Three of these carry the shaft that links both ends of a printer's beam. The shaft is 8 mm in diameter and must run 34 mm above a flat 3 mm steel plate, at the same height in all three.

Datum: the point on the plate below the shaft's axis, at the block's outer face, with the shaft along y. The bearing is a 688: bore 8, outside 16, width 5 mm, inner ring 10.6 mm across. It lies flush with the outer face; on the two end blocks a shim and pulley run against its inner ring there. The plate will be drilled and tapped to suit your foot.

Belts pull the shaft level, along x, with up to about 60 N at each end block; another pulls it down toward the plate, between two of the blocks, with about 50 N. Air temperature is up to 70 °C. Yearly need: 1,200.

What matters is the 34 mm from sole to bearing, equal in three blocks. Milling bearing seat and sole in one set-up gives that directly, in 6061 aluminium.

The block is 12 mm thick: 5 mm for the bearing and 7 mm of shoulder behind it. The seat is 15.99 mm for a light press, with a 0.5 mm lead-in. A 13 mm bore runs on through, which backs the outer ring by 1.5 mm and clears the inner ring by 1.2 mm.

The post is 22 mm wide and leaves 3 mm of wall round the bearing. Its width lies along the belt pull: 60 N at 26 mm above the foot gives 1.6 MPa at its root.

The foot is 46 mm wide and 8 mm thick, with two 4.5 mm holes 38 mm apart. Fillets of 3.5 mm join post and foot and still clear the M4 heads.

CAD program (CadQuery, mm):

```python
"""Pillow block. Its bearing, a 688, lies flush with y = 0."""

import cadquery as cq

CLEAR = {2: 2.4, 3: 3.4, 4: 4.5, 5: 5.5}
BEARING_PRESS = 0.01
LEAD_IN = 0.5  # chamfer at the mouth of a seat
GANTRY_Z = 472
BEARINGS = {"6000": (10, 26, 8, 15.1), "608": (8, 22, 7, 12.5), "688": (8, 16, 5, 10.6), "623": (3, 10, 4, 5.2)}  # bore, outside, width, inner ring
SHAFT_Z = 506
PILLOW, PILLOW_FOOT, PILLOW_HOLES = (46, 12, 22), 8, 38  # foot, thickness, across the boss

(wide, thick, across), axis = PILLOW, SHAFT_Z - GANTRY_Z
block = (
    cq.Workplane("XZ")
    .moveTo(-wide / 2, 0)
    .lineTo(wide / 2, 0)
    .lineTo(wide / 2, PILLOW_FOOT)
    .lineTo(across / 2, PILLOW_FOOT)
    .lineTo(across / 2, axis)
    .threePointArc((0, axis + across / 2), (-across / 2, axis))
    .lineTo(-across / 2, PILLOW_FOOT)
    .lineTo(-wide / 2, PILLOW_FOOT)
    .close()
    .extrude(thick)
    .edges(
        cq.selectors.BoxSelector(
            (-across / 2 - 1, -thick, PILLOW_FOOT - 1),
            (across / 2 + 1, 0, PILLOW_FOOT + 1),
        )
    )
    .fillet(3.5)
)

bore = cq.Workplane("XZ", origin=(0, 0, axis))
block = (
    block.copyWorkplane(bore)
    .circle((BEARINGS["688"][1] - BEARING_PRESS) / 2)
    .cutBlind(BEARINGS["688"][2])
    .faces(">Y")
    .edges("%CIRCLE")
    .edges(cq.selectors.RadiusNthSelector(1))
    .chamfer(LEAD_IN)
    .copyWorkplane(bore)
    .circle(13 / 2)
    .cutBlind(thick)
)

block = (
    block.copyWorkplane(cq.Workplane("XY", origin=(0, -thick / 2, PILLOW_FOOT)))
    .rarray(PILLOW_HOLES, 1, 2, 1)
    .hole(CLEAR[4], PILLOW_FOOT)
)

result = block
```
